Two of these blades, one turned over about its long axis, cut the cloth in a pair of tailor's shears, so 240,000 are needed a year. Taking the pivot axis as origin, the sliding face as z = 0 and the tip towards -x, each fits over a 6.9 mm steel shank, on which one of them turns, and seats in a cast handle 27 mm wide that starts at x = -14; its pocket is 3 mm deep from the sliding face, ends at x = 19.4 and grips between soft ribs 17.92 mm apart, with soft metal studs at (-10, 0) and (12, 1) that are 5.7 mm across, flaring to 6.5 mm in the last 0.4 mm at the root, before they are swelled and spread, short of the sliding face. The blade needs at least 130 mm of edge, may reach x = -190, must overlap its mate by 1 to 2 mm at the tip when shut, and carries 14.1 N·m in damp workrooms.

An edge that lasts in damp rooms points to 420 stainless, hardened to about 53 HRC. The blade is blanked from 3.5 mm strip, drilled, hardened and ground to 3 mm.

The 18 mm tang crushes the ribs slightly and has a 7 mm pivot hole, for 0.1 mm of play, and two 6 mm stud holes countersunk to 7.4 mm at the sliding face. Even if all 14.1 N·m crossed the section at the rear stud hole, about 141 mm³, the stress would be 100 MPa.

The tip lies at x = -167, which gives about 152 mm of edge and a 1.5 mm overlap. Behind a narrow land the inner face falls away by 0.5 degrees, so the pair touches only at the edges and the flat tangs. The model is straight, as the blade lies when shut, but a blade made straight would not press its edge against its mate's, and the cloth would fold between them. So a note in the model asks for a bow: after grinding, each free blade is set 0.5 mm towards its mate at the tip, with its tang left flat, and the two then press each other straight. The cutting bevel is 60 degrees, for strength. A 10 degree bevel, starting 10.5 mm behind the edge, thins the steel. The tip is blunt, 3.5 mm wide with rounded corners.

The model, in CadQuery:

```python
"""Blade."""

import math

import cadquery as cq

BLADE_T = 3
# Drawn straight, as it lies when shut. After grinding, the free blade is bowed toward its mate (-z), by BOW at its tip; the tang stays flat
BOW = 0.5
LAND_W, RELIEF_ANGLE = 0.5, 0.5  # behind a land at the edge the inner face is ground away, 0.2 at the back, so that only the edges and the flat tangs touch
TIP_X, TIP_W, TIP_R = -167, 3.5, 1
TIP_OVERLAP = 1.5  # of the two edges when shut
HALF_W = 13.5  # of the blade's root and of the handles where they hold it
FRONT_X = -14  # front of the handles
EDGE_KNEE, BACK_KNEE, SWEEP_R = (-47, 12), (-120, -9), 800  # edge and back are two straights with an arc between
EDGE_STOCK = 0.8  # the edge is ground back so far from the blank's sheared rim; shut, it lies inside the other blade's back
EDGE_ANGLE = 60
BEVEL_ANGLE, BEVEL_W, BEVEL_END_X = 10, 10.5, -15.5
TANG_W, TANG_END_X, TANG_R, TANG_ROOT_R = 18, 19, 8, 1.5
PIVOT_D = 7
STUDS = [(-10, 0), (12, 1)]  # one is off the middle, so that a blade fits one way up only
STUD_D, STUD_SINK_D, STUD_ROOT = 6, 7.4, 0.4  # hole, its countersink, and its chamfer over the stud's root
SEAT_PLAY = 0.4  # of the pocket round the tang, and the radius in its corners
SHOULDER_X = FRONT_X - SEAT_PLAY
EDGE = [(SHOULDER_X, HALF_W - EDGE_STOCK), EDGE_KNEE, (TIP_X, TIP_OVERLAP / 2)]
BLANK_OUTLINE = [  # x, y, corner radius
    *((x, y + EDGE_STOCK, r) for (x, y), r in zip(EDGE, (TIP_R, SWEEP_R, 1.5 * TIP_R))), (TIP_X, TIP_OVERLAP / 2 - TIP_W, 2 * TIP_R),
    (*BACK_KNEE, SWEEP_R), (SHOULDER_X, -HALF_W, TIP_R), (SHOULDER_X, -TANG_W / 2, TANG_ROOT_R), (TANG_END_X, -TANG_W / 2, TANG_R),
    (TANG_END_X, TANG_W / 2, TANG_R), (SHOULDER_X, TANG_W / 2, TANG_ROOT_R)]


def rounded_outline(corners):
    """A sketch from corners x, y, radius."""
    outline = cq.Sketch().polygon([c[:2] for c in corners + corners[:1]])
    for x, y, radius in sorted(corners, key=lambda c: c[2]):
        outline.reset().vertices(cq.selectors.NearestToPointSelector((x, y, 0))).fillet(radius)
    return outline.reset()


root, knee, tip = (cq.Vector(*p) for p in EDGE)
start = root + (knee - root) * ((BEVEL_END_X - root.x) / (knee.x - root.x))
along = (knee - start).normalized()


def cutting_edge():
    """The line of the edge, from the end of the bevels out past the tip."""
    to_tip = (tip - knee).normalized()
    reach = SWEEP_R * math.tan(along.getAngle(to_tip) / 2)  # from the knee to the ends of its arc
    arc_start, arc_end = knee - along * reach, knee + to_tip * reach
    end = tip + to_tip * BEVEL_W
    return (
        cq.Workplane("XY")
        .moveTo(start.x, start.y)
        .lineTo(arc_start.x, arc_start.y)
        .tangentArcPoint((arc_end.x, arc_end.y), relative=False)
        .lineTo(end.x, end.y)
        .wire()
    )


def relief_plane():
    """The inner face ahead of the flat tang: it falls away toward the back from the line between the edge's heel and its tip."""
    heel = start - cq.Vector(0, LAND_W, 0)
    axis = (tip - start).normalized()
    z = cq.Vector(0, 0, 1)
    up = z + axis.cross(z) * math.tan(math.radians(RELIEF_ANGLE))
    return cq.Plane(heel, xDir=cq.Vector(0, 1, 0).cross(up), normal=up)


edge = cutting_edge()
blade = (
    cq.Workplane("XY")
    .placeSketch(rounded_outline(BLANK_OUTLINE).circle(PIVOT_D / 2, mode="s"))
    .extrude(BLADE_T)
)
blade = (
    blade.copyWorkplane(cq.Workplane("XY", origin=(0, 0, BLADE_T)))
    .pushPoints(STUDS)
    .cskHole(STUD_D, STUD_D + 2 * STUD_ROOT, 90)
)
inner_face = cq.Plane((0, 0, 0), xDir=(1, 0, 0), normal=(0, 0, -1))
blade = (
    blade.copyWorkplane(cq.Workplane(inner_face))
    .pushPoints([(x, -y) for x, y in STUDS])
    .cskHole(STUD_D, STUD_SINK_D, 90)
)
blade = blade.cut(
    cq.Workplane(relief_plane()).center(TIP_X / 2, 0).rect(-TIP_X, 4 * HALF_W).extrude(-BLADE_T)
)

# The steep cutting bevel, and the wide bevel above it
across = cq.Plane(start, xDir=cq.Vector(0, 0, 1).cross(along), normal=along)
for angle, inward, z in ((EDGE_ANGLE, 0, 0), (BEVEL_ANGLE, BEVEL_W, BLADE_T)):
    blade = blade.cut(
        cq.Workplane(across)
        .transformed(rotate=(0, 0, angle), offset=(inward, z, 0))
        .center(0, BLADE_T / 2)
        .rect(3 * BEVEL_W, BLADE_T)
        .sweep(edge, transition="transformed")
    )

result = blade
```
